The tray carries a drone's battery between its legs. Positions in mm from the aircraft's middle, x sideways and y forward.

- Battery: 4 kg, 180 × 224 mm, centred, on three rubber pads 172 × 18 mm at y = -99, 0 and 99.
- Two 20 mm straps pass down beside it at y = ±97.
- M4 screws: supports and side rails at (±100, ±68), front lip at (±40, 121.5), rear stop at (±32, -144), spray line's clamp at (0, -215).
- A cable grommet for a 10 mm hole at (26, -127).
- Four folded arms come to rest on the tray's edge. Along lines 60 degrees from the x axis, that edge may lie no more than 260 mm from the middle.
- The edge gets rubber trim for 1.5 mm sheet.
- Mass counts, since it flies.

The load is spread and everything bolts on flat, so the tray is one laser-cut sheet of anodised aluminium. The trim sets its thickness at 1.5 mm.

It is 290 mm wide, which leaves room for supports and rails outside the battery. The ends are full half circles. Square corners would reach up to 290 mm along the arms' lines; the round ones stay within 236 mm, so the arms fold further. The rear end reaches y = -235, just past the clamp's screw, and the front one y = 265.

Four windows, 72 × 78 mm, lie under the battery. They are placed so that each rubber pad still rests on a full strip of sheet. With a larger opening in the front end they save about 140 g.

The straps run through 26 × 4 mm slots close beside the battery, so they pull almost straight down. Screw holes are 4.5 mm.

CAD program (FreeCAD, mm):

```python
"""Tray."""

import FreeCAD as App
import Part
from FreeCAD import Vector

GROMMET_HOLE = 10
STRUT_Y = 68
TRAY_T = 1.5
TRAY_W = 290
TRAY_Y0 = -235
TRAY_Y1 = 265
TRAY_BOLT_X = 100
BATTERY = (180, 224, 88)
RAIL_X = 91
LIP_Y = 112.5
LIP_SCREW_X = 40
STRAP_Y, STRAP_W, STRAP_T = 97, 20, 1.5
STOP_SCREW = (32, -144)
CLAMP_Y = -215
SIDES = (1, -1)


def corners(x, y):
    return [(x, y), (-x, y), (-x, -y), (x, -y)]


TRAY_BOLTS = corners(TRAY_BOLT_X, STRUT_Y)
CLAMP_SCREW = (0, CLAMP_Y)
RAIL_HOLE_X = TRAY_BOLT_X - RAIL_X
LIP_SCREWS = [(s * LIP_SCREW_X, LIP_Y + RAIL_HOLE_X) for s in SIDES]
STOP_SCREWS = [(s * STOP_SCREW[0], STOP_SCREW[1]) for s in SIDES]
STRAP_X = (BATTERY[0] + STRAP_T) / 2
STOP_LEAD = (26, -127)


def slot(x, y, length, width):
    """Plate with round ends, long along y, centred on (x, y)."""
    r = width / 2
    h = length / 2 - r
    a, b = Vector(x + r, y - h, 0), Vector(x + r, y + h, 0)
    c, d = Vector(x - r, y + h, 0), Vector(x - r, y - h, 0)
    wire = Part.Wire([
        Part.LineSegment(a, b).toShape(),
        Part.Arc(b, Vector(x, y + h + r, 0), c).toShape(),
        Part.LineSegment(c, d).toShape(),
        Part.Arc(d, Vector(x, y - h - r, 0), a).toShape(),
    ])
    return Part.Face(wire).extrude(Vector(0, 0, TRAY_T))


def window(x, y, width, height, radius):
    """Plate with rounded corners, centred on (x, y)."""
    box = Part.makeBox(width, height, TRAY_T, Vector(x - width / 2, y - height / 2, 0))
    upright = [e for e in box.Edges if abs(e.Vertexes[0].Z - e.Vertexes[1].Z) > TRAY_T / 2]
    return box.makeFillet(radius, upright)


part = slot(0, (TRAY_Y0 + TRAY_Y1) / 2, TRAY_Y1 - TRAY_Y0, TRAY_W)

cuts = [window(s * 46, y, 72, 78, 12) for s in SIDES for y in (-50, 50)]  # windows under the battery
cuts.append(window(0, 190, 150, 96, 40))
cuts += [slot(x, y, STRAP_W + 6, 4) for x, y in corners(STRAP_X, STRAP_Y)]
for d, places in ((4.5, TRAY_BOLTS + LIP_SCREWS + STOP_SCREWS + [CLAMP_SCREW]), (GROMMET_HOLE, [STOP_LEAD])):
    for x, y in places:
        cuts.append(Part.makeCylinder(d / 2, TRAY_T, Vector(x, y, 0)))

result = part.cut(cuts)
Part.show(result)
```
